Inside an optical encoder, this ring shields the spinning glass disc from dust and holds the lamp below it. Datum: underside, glued on the carrier's floor, z = 0; z toward the board.

- Carrier: a wall of 18.2 inside radius and 5 high, with an opening at 180°, 7.4 wide at the floor and 7.9 at the top.
- Board above: underside at z = 12. The ring must not lift it.
- Disc: 31 across, z = 8.5 to 9.5, up to 0.15 off centre. Its hub is 16 across from z = 7 to 8.5.
- Lamp: can 4.7 across and 4.5 tall above a 5.4 x 0.5 rim, with two leads 2 long below. It shines along z at radius 12.5 and 180°, at least 0.5 clear of the disc. Its leads run outward to the board's edge.
- 60,000 a year.

Black PBT with glass keeps its shape in a warm motor and stops stray light. Moulded with a straight pull, ring and lamp holder are one piece.

The ring is 36 across with a 1.4 wall, which leaves about 1 mm round the disc even off centre. At 11.7 tall it stops 0.3 short of the board.

The holder's underside is at z = 3.2. The lamp goes in from below until its rim meets that face, and its lens then ends at 7.7, 0.8 under the disc. The bore narrows from 4.9 to 4.8 to release from the tool and leaves a little room for glue. The holder's inner end stays 0.8 from the hub.

Below the holder the wall is cut away, so the leads can run straight out and the tool can rise under it. Dust could still get in by that window and by the 0.3 gap at the top.

CAD program (CadQuery, mm):

```python
"""Dust ring."""

import math
import cadquery as cq

CORE_DRAFT = 3
CARRIER_FLOOR = 2.5
POST_H = 14.5
RING_OD, RING_WALL, RING_PLAY = 36, 1.4, 0.3
RING_H = POST_H - CARRIER_FLOOR - RING_PLAY
HOLDER_W, HOLDER_OUT = 7.4, 20.3
TRACK_R = 12.5  # the code tracks; emitter and detector stand on -x
EMITTER_D = 4.7
HOLDER_FOOT, HOLDER_H = 3.2, 4


def lean(depth, angle):
    """How far a face with this draft moves over this depth."""
    return depth * math.tan(math.radians(angle))


outer_r, slope = RING_OD / 2, lean(RING_H, 0.6)
dust = (
    cq.Workplane("XZ")
    .polyline([
        (outer_r - RING_WALL, 0),
        (outer_r, 0),
        (outer_r - slope, RING_H),
        (outer_r - RING_WALL + slope, RING_H),
    ])
    .close()
    .revolve(360, (0, 0, 0), (0, 1, 0))
)

# the emitter's holder, over a window for its leads
half_w = HOLDER_W / 2
window_foot = half_w + lean(HOLDER_FOOT, CORE_DRAFT)
window = (
    cq.Workplane("YZ")
    .polyline([(-window_foot, 0), (window_foot, 0), (half_w, HOLDER_FOOT), (-half_w, HOLDER_FOOT)])
    .close()
    .extrude(-HOLDER_OUT)
)
holder = (
    cq.Workplane("XY", origin=(0, 0, HOLDER_FOOT))
    .moveTo(-TRACK_R, -half_w)
    .threePointArc((-TRACK_R + half_w, 0), (-TRACK_R, half_w))
    .lineTo(-HOLDER_OUT, half_w)
    .lineTo(-HOLDER_OUT, -half_w)
    .close()
    .extrude(HOLDER_H, taper=1)
)
emitter = cq.Workplane(
    obj=cq.Solid.makeCone(
        EMITTER_D / 2 + 0.1, EMITTER_D / 2 + 0.05, HOLDER_H, pnt=cq.Vector(-TRACK_R, 0, HOLDER_FOOT)
    )
)

result = dust.cut(window).union(holder).cut(emitter)
```
